This shaft takes the drive for a robot's last axis through the forearm, from a belt pulley at the rear to a mitre gear in the wrist. Datum: the point where the mitre gears' axes cross; all distances run rearward from it.

The gear has a 25 mm bore with a 4 mm keyway, from 25 to 39 mm. Two 16005 bearings follow, at 39 to 47 and 55 to 63. A 6905 sits at 760 to 769, and the pulley, 25 mm bore with a 4 mm keyway, at 770 to 790.

A 12 mm shaft turns separately inside, on a 12 × 16 × 10 needle bearing near each end and a 15 mm bush at mid-span. A 6801 at 23.5 to 28.5 takes its thrust, about 250 N. From 92 to 759 another tube of 27 mm bore surrounds ours.

Peak torque is 16 N m, top speed 3,170 rpm. 400 a year.

Between a 12 mm shaft and a 27 mm bore there is room for a tube of 25 mm outside and 15 mm inside. It is sawn from 42CrMo4 tube to 766.5 mm, honed through so that the bush slides in to mid-span, and ground outside and in its bearing seats.

Torque hardly loads it: 16 N m makes 6 MPa in the plain tube. Whirling is the real question. Over the 700 mm between bearings, and carrying the inner shaft's weight, its first critical speed is about 6,200 rpm, nearly twice the running speed.

Each end is bored to 15.97 mm for a needle bearing. The gear's end also has a 21 mm counterbore, 5 mm deep, for the thrust bearing. The key seats are only 2.5 mm deep, because they lie over the needle bearings and leave 2 mm of wall there. The gear's key is 10 mm long and the pulley's 16.

A circlip groove at 63 mm sets the tube's place: it is pressed in until the ring meets the second bearing.

The part in CadQuery (millimetres):

```python
"""Middle tube."""

import cadquery as cq

JOURNAL = 0.01
CIRCLIP_D, CIRCLIP_WIDTH = 23.9, 1.3  # DIN 471: the groove's diameter and width
KEY, KEY_SEAT, SHORT_KEY, LONG_KEY = 4, 2.5, 10, 16  # DIN 6885 A 4 x 4; the thin-walled tubes carry the same torque as the 12 mm shafts, and take the same key

ARM_LENGTH = 820
CROSS_X = -250
BEARING_IN = 39
CARTRIDGE_OUT = 63
PULLEY_WIDTH = 20
SMALL_SHIM = 0.5
SLEEVE_D = 25 + JOURNAL
SLEEVE_BORE = 15
NEEDLE_OD = 16
NEEDLE_SEAT = 11
NEEDLE_BORE = NEEDLE_OD - 0.03  # R6
SMALL_MITRE_BACK = 23
SMALL_SEAT = SMALL_MITRE_BACK + SMALL_SHIM
THRUST_BORE, THRUST_DEPTH = 21 - JOURNAL, 5  # a 6801 in the middle tube's end takes the inner shaft's thrust
A6_PULLEY_X = -200
TUBE_END = ARM_LENGTH + CROSS_X - (A6_PULLEY_X - PULLEY_WIDTH)
KEYS = [(BEARING_IN - SHORT_KEY / 2, SHORT_KEY), (TUBE_END - 10, LONG_KEY)]

tube = (
    cq.Workplane("XY", origin=(0, 0, SMALL_SEAT))
    .circle(SLEEVE_D / 2)
    .extrude(TUBE_END - SMALL_SEAT)
    .faces("|Z")
    .edges()
    .chamfer(0.3)
    .faces(">Z")
    .workplane()
    .hole(SLEEVE_BORE)
)

# HK1210 seats
tube = tube.faces(">Z").workplane().hole(NEEDLE_BORE, NEEDLE_SEAT)
tube = tube.faces("<Z").workplane().cboreHole(NEEDLE_BORE, THRUST_BORE, THRUST_DEPTH, THRUST_DEPTH + NEEDLE_SEAT)

# key seats
for z, length in KEYS:
    seat = (
        cq.Workplane("YZ", origin=(SLEEVE_D / 2 - KEY_SEAT, 0, z))
        .slot2D(length, KEY, 90)
        .extrude(KEY_SEAT + 1)
    )
    tube = tube.cut(seat)

# circlip groove
groove = (
    cq.Workplane("XY", origin=(0, 0, CARTRIDGE_OUT))
    .circle((SLEEVE_D + 1) / 2)
    .circle(CIRCLIP_D / 2)
    .extrude(CIRCLIP_WIDTH)
)

result = tube.cut(groove)
```
